This lever turns a robot's elbow through a link rod. Datum: shoulder axis, x forward, z up; w runs from the reducer's output face toward the arm. Sizes in mm.

- Reducer: pilot 100 × 10. Twelve M16 screws on a 180 circle, first at 15°, come through it and enter 26 deep. A 12 pin stands at x = 66, z = 0.
- Rod: pin at x = −348.7, z = −30.5; eye 100 across, 58 wide, centred on w = 25.
- Rod pin, entering from the arm's side: collar 56 between w = 58 and 75, flange 86 at w = 75 with three M6 on a 71 circle, one at the top; tip 36 between w = −24 and −4. A bearing spacer, 50 across, bears on the tip's ear at w = −5.
- Elbow stop: a pad 110 × 24 lands from above at x = −354, z = 41, w = 64, tilted 3.7° toward +x. At the elbow's other end a pad on the rod, 70 × 44, lands on the hub's rim at x = −45, z = 107, w = 25; the rim must stand 116 from the shoulder axis there.
- Zero gauge: 8 pin from the front, z = 0, w = 25.
- Column wall: w = −35, but −31 out to 186 from the shoulder axis.

Rod force 41 kN steady and 102 peak, with the elbow at its raised end, where the rod's lever is only 120 mm; torque 4.9 kN m steady, 12.25 peak. 150 a year.

The rod's force reverses and the stop pads strike the lever, so I want a tough metal in one piece. Ductile iron, sand-cast lying flat, gives hub, web and fork without welds. The parting plane is the rod's middle, w = 25, and draft falls away to both sides.

The hub is 232 mm across and 50 mm thick. It holds M16 threads 30 mm deep with iron behind them. At peak torque each screw's share is 12,250 / 0.09 / 12 = 11.3 kN. The rod's 102 kN passes the same joint and adds up to 102 / 12 = 8.5 kN, so the worst screw's share is 19.8 kN, carried by friction: a class 12.9 screw clamps with about 139 kN and holds 0.15 × 139 = 20.9 kN. That is close, but if the joint slips, the pilot takes the rod's force at 102,000 / (100 × 8) = 128 MPa, where the iron yields at 320, and leaves only the torque to friction.

A 44 mm web leads to the fork. The fork is 100 mm wide over its faces, which leaves 10 mm to the column wall and 6 mm where its root passes the raised ring. Its ears are 17 mm thick at the pin's collar and 20 mm at the tip. Different bores let the pin pass in from one side.

A raised flat on the inner ear, 110 mm long and 21 mm wide, meets the arm's stop pad squarely. The hub's rim meets the rod's pad. Bores and faces are machined from both sides.

CAD program (build123d, mm):

```python
"""Crank. The origin is on the shoulder axis, in the robot's middle plane; the reducer's face is at y = -165, so w = y + 165."""

import math
from collections import namedtuple
from functools import cache
from build123d import *

RIGHT, LEFT = Plane.XZ, Plane((0, 0, 0), (-1, 0, 0), (0, 1, 0))
FRONT = Plane.YZ
Seat = namedtuple("Seat", "plane d top floor cored fit", defaults=(0, False))  # a round face or bore; cored: the opening that the blank has already
Spigot = namedtuple("Spigot", "plane d top floor cleared")  # cleared: the diameter out to which its shoulder is cut
Groove = namedtuple("Groove", "plane d top floor inner")  # a ring groove in a face
Flat = namedtuple("Flat", "plane corners top floor")
Holes = namedtuple("Holes", "plane spots d depth kind blind sink", defaults=("drill", False, None))  # kind: drill, tap, fine or ream; sink: the counterbore's d and depth
PITCH = {3: 0.5, 4: 0.7, 5: 0.8, 6: 1, 8: 1.25, 10: 1.5, 12: 1.75, 16: 2, 24: 3}  # ISO 261
FINE_PITCH = 1.5
DRILL_POINT = 118
LEAD_IN = 0.8
STOCK = 3
DRAFT = 1.5


def at(plane, x=0, y=0, z=0):
    return Plane(plane.origin + Vector(x, y, z), plane.x_dir, plane.z_dir)


def polar(r, angle, centre=(0, 0)):
    return centre[0] + r * math.cos(math.radians(angle)), centre[1] + r * math.sin(math.radians(angle))


def circle(d, count, first=0, centre=(0, 0)):
    return [polar(d / 2, first + 360 * k / count, centre) for k in range(count)]


def rect(x0, x1, y0, y1, r=0):
    return [(x0, y0, r), (x1, y0, r), (x1, y1, r), (x0, y1, r)]


def tapped(plane, spots, m, depth, blind=True):
    return Holes(plane, spots, m, depth, "tap", blind)


def reamed(plane, spots, d, depth, blind=True):
    return Holes(plane, spots, d, depth, "ream", blind)


def zero_mark(plane, d=8, depth=10):
    """The reamed seat of a zero gauge's pin."""
    return reamed(plane, [(0, 0)], d, depth)


def pitch_of(holes):
    return {"tap": PITCH.get(holes.d), "fine": FINE_PITCH}.get(holes.kind, 0)


def drill_size(holes):
    return round(holes.d - (0.2 if holes.kind == "ream" else pitch_of(holes)), 2)


def drill_depth(holes):
    return holes.depth + (0.6 if holes.kind == "ream" else 3 * pitch_of(holes))


def places(holes, lift=0):
    return [holes.plane.location * Pos(x, y, lift) for x, y in holes.spots]


CRANK_L = 350
CRANK_DROP = 5
ROD_Y = -140
ROD_PIN = polar(CRANK_L, 180 + CRANK_DROP)  # x and z from the shoulder
AXIS_3_RANGE = (-65, 65)
Pad = namedtuple("Pad", "name w l")
BUFFER = Pad("Buffer", 24, 110)
BUFFER_T = 36
OVERRUN, BUFFER_GIVE = {2: 3.3, 3: 2.3}, 10  # so many degrees past the axis's range, the striker lies square on its pad and has pressed it in so far
Motor = namedtuple("Motor", "name square flange stator brake encoder spigot pcd screw shaft shaft_l plugs kg")  # plugs: power and encoder
MOTOR_1 = Motor("AC servo motor 5 kW, 16 N m, 3000 rpm, 400 V, with 24 V brake of 32 N m and absolute encoder", 190, 20, 170, 60, 55, 180, 215, 12, 32, 60, ("M23", "M23"), 24)
MOTOR_2 = MOTOR_1._replace(name="AC servo motor 9 kW, 50 N m stall, 3400 rpm, 400 V, with 24 V brake of 75 N m and absolute encoder", stator=220, plugs=("M40", "M23"), kg=36)  # both shoulder axes
Shoulder = namedtuple("Shoulder", "side ring flange body output face case spots dowel ratio motor")  # diameters; y of the output's face and of the case's
AXIS_3 = Shoulder(RIGHT, 372, 326, 284, 230, 165, 187, circle(180, 12, 15), polar(66, 0), 159, MOTOR_2)
HUB_PILOT = 100
ARM_LUG = Plane((-74, -101, 351), (0, -1, 0), (-math.cos(math.radians(19)), 0, -math.sin(math.radians(19))))  # the face on the upright arm that carries the elbow's stop pad
EYE_D = 100
EYE_HALF = 29
FORK_GAP, FORK_HALF, FORK_BOSS, EYE_ROOM = 27, 50, EYE_HALF + 1, EYE_HALF + 4  # from the rod's middle
PIN_TIP = 36
PIN_COLLAR = 56
PIN_SPOTS = circle(71, 3, 90)


def fork_cuts(side):
    """A rod pin's seats; the plane lies in the rod's middle and looks toward the pin's flange."""
    return [Seat(side, EYE_D - 6, FORK_HALF + STOCK, FORK_HALF, PIN_COLLAR - 2 * STOCK), Seat(side, PIN_COLLAR, FORK_HALF, EYE_ROOM - 1, PIN_COLLAR - 2 * STOCK, True),
            Seat(side, PIN_COLLAR - 2, STOCK - FORK_BOSS, -FORK_BOSS, PIN_TIP - 2 * STOCK), Seat(side, PIN_TIP, -FORK_BOSS, 2 - FORK_HALF, PIN_TIP - 2 * STOCK, True), tapped(side.offset(FORK_HALF), PIN_SPOTS, 6, FORK_HALF - EYE_ROOM, False)]


CRANK_HUB_D = 232
CRANK_WEB = [(0, 100), (-200, -8, 100), (-272, -46, 8), (-272, -84, 8), (-170, -96, 100), (0, -100)]
CRANK_HEEL = (-205, -52), 40  # where the fork's ears start
CRANK_STRIKER = Plane(Rot(0, -AXIS_3_RANGE[1] - OVERRUN[3], 0) * ARM_LUG.offset(BUFFER_T - BUFFER_GIVE).location)  # a flat on the inner ear, for the arm's buffer
CRANK_FORK = at(LEFT, ROD_PIN[0], ROD_Y, ROD_PIN[1])
CRANK_CUTS = [
    Seat(RIGHT, CRANK_HUB_D + 12, AXIS_3.face + STOCK, AXIS_3.face, HUB_PILOT - 2 * STOCK),
    Seat(RIGHT, HUB_PILOT, AXIS_3.face, AXIS_3.face - 51, HUB_PILOT - 2 * STOCK, True),
    tapped(RIGHT.offset(AXIS_3.face), AXIS_3.spots, 16, 30),
    reamed(RIGHT.offset(AXIS_3.face), [AXIS_3.dowel], 12, 18),
    *fork_cuts(CRANK_FORK),
    zero_mark(at(FRONT, CRANK_HUB_D / 2, ROD_Y)),
]


def outline(corners):
    """A face through corners (x, y) or (x, y, radius)."""
    turn = sum(a[0] * b[1] - b[0] * a[1] for a, b in zip(corners, [*corners[1:], corners[0]]))
    with BuildSketch() as sketch:
        Polygon(*[c[:2] for c in (corners if turn > 0 else corners[::-1])], align=None)
        for x, y, *radius in corners:
            if radius and radius[0]:
                fillet(sketch.vertices().sort_by_distance((x, y, 0))[0], radius[0])
    return sketch.sketch.face()


def belt(a, ra, b, rb):
    """A face round two circles, closed by their tangents."""
    way, open_by = math.degrees(math.atan2(b[1] - a[1], b[0] - a[0])), math.degrees(math.acos((ra - rb) / math.dist(a, b)))
    first = [polar(ra, way + turn, a) for turn in (open_by, 180, -open_by)]
    second = [polar(rb, way + turn, b) for turn in (-open_by, 0, open_by)]
    return Face(Wire([Edge.make_three_point_arc(*first), Edge.make_line(first[2], second[0]), Edge.make_three_point_arc(*second), Edge.make_line(second[2], first[0])]))


def slab(plane, shape, z0, z1, mode=Mode.ADD, taper=0, edge=0):
    """Extrudes corners or a face from z0 to z1 of the plane; edge rounds the far end."""
    face = shape if isinstance(shape, Face) else outline(shape)
    solid = extrude(plane.offset(z0) * face, abs(z1 - z0), dir=plane.z_dir * (z1 - z0), taper=taper, mode=Mode.PRIVATE).solid()
    if edge:
        solid = solid.fillet(edge, solid.faces().sort_by(Axis(plane.origin, plane.z_dir * (z1 - z0)))[-1].edges())
    add(solid, mode=mode)


def disc(plane, d, z0, z1, mode=Mode.ADD, spots=((0, 0),)):
    """Cylinders from z0 to z1 of the plane."""
    add([plane * (Pos(x, y, min(z0, z1)) * Solid.make_cylinder(d / 2, abs(z1 - z0))) for x, y in spots], mode=mode)


def turned(profile, plane=Plane.XY, mode=Mode.ADD):
    """Revolves corners (radius, z) about the plane's normal."""
    revolve(plane * (Plane.XZ * outline(profile)), Axis(plane.origin, plane.z_dir), mode=mode)


def hole_shape(holes):
    r, depth = holes.d / 2, holes.depth
    profile = [(0, 0), (r, 0), (r, -depth), (0, -depth)]
    if holes.blind:
        core, end = drill_size(holes) / 2, drill_depth(holes)
        profile[3:] = [(core, -depth), (core, -end)] * (core < r) + [(0, -end - core / math.tan(math.radians(DRILL_POINT / 2)))]
    if holes.sink:
        profile[1:2] = [(holes.sink[0] / 2, 0), (holes.sink[0] / 2, -holes.sink[1]), (r, -holes.sink[1])]
    return Solid.revolve(Plane.XZ * outline(profile), 360, Axis.Z)


def machine(*cuts):
    """Takes seats, flats and holes out of the part that is being built."""
    for cut in cuts:
        if isinstance(cut, Holes):
            shape = hole_shape(cut)
            add([place * shape for place in places(cut)], mode=Mode.SUBTRACT)
        elif isinstance(cut, Flat):
            slab(cut.plane, cut.corners, cut.floor, cut.top, Mode.SUBTRACT)
        elif isinstance(cut, Groove):
            turned(rect(cut.inner / 2, cut.d / 2, cut.floor, cut.top + 1), cut.plane, Mode.SUBTRACT)
        elif isinstance(cut, Spigot):
            r = cut.d / 2
            turned([(r, cut.floor), (cut.cleared / 2, cut.floor), (cut.cleared / 2, cut.top), (r - LEAD_IN, cut.top), (r, cut.top - LEAD_IN)], cut.plane, Mode.SUBTRACT)
        else:
            r = cut.d / 2
            mouth = [(r, cut.top - LEAD_IN), (r + LEAD_IN, cut.top)] if cut.fit else [(r, cut.top)]
            turned([(0, cut.floor), (r, cut.floor), *mouth, (0, cut.top)], cut.plane, Mode.SUBTRACT)


def fork_bosses(side):
    """The stock and the cored holes of a rod pin's seats."""
    disc(side, EYE_D + 26, -EYE_ROOM, EYE_ROOM, Mode.SUBTRACT)
    disc(side, EYE_D - 8, EYE_ROOM, FORK_HALF + STOCK)
    disc(side, 50, -EYE_ROOM - 1, STOCK - FORK_BOSS)
    disc(side, PIN_COLLAR - 2 * STOCK, 0, FORK_HALF + 10, Mode.SUBTRACT)
    disc(side, PIN_TIP - 2 * STOCK, -FORK_HALF - 10, 0, Mode.SUBTRACT)
    disc(side, PIN_TIP + STOCK, -FORK_HALF - 10, STOCK - FORK_HALF, Mode.SUBTRACT)


@cache
def crank_casting():
    middle = RIGHT.offset(-ROD_Y)
    with BuildPart() as crank:
        turned([(0, AXIS_3.face - 50), (CRANK_HUB_D / 2 - 1, AXIS_3.face - 50, 6), (CRANK_HUB_D / 2, -ROD_Y), (CRANK_HUB_D / 2 - 1, AXIS_3.face + STOCK), (0, AXIS_3.face + STOCK)], RIGHT)
        for way in (1, -1):
            slab(middle, CRANK_WEB, 0, way * 22, taper=DRAFT)
            slab(middle, belt(ROD_PIN, EYE_D / 2 + 1, *CRANK_HEEL), 0, way * FORK_HALF, taper=DRAFT, edge=3)
        slab(middle, [(-420, -100), (-278, -100), (-278, -42, 10), (-200, -4), (-200, 60), (-420, 60)], -FORK_GAP, FORK_GAP, Mode.SUBTRACT)
        slab(CRANK_STRIKER, rect(-12, 9, -BUFFER.l / 2, BUFFER.l / 2, 3), 0, 72)
        fork_bosses(CRANK_FORK)
        disc(RIGHT, HUB_PILOT - 2 * STOCK, 100, 180, Mode.SUBTRACT)
    return crank.part


casting = crank_casting()
cuts = CRANK_CUTS

with BuildPart() as piece:
    add(casting)
    machine(*cuts)

result = piece.part
```
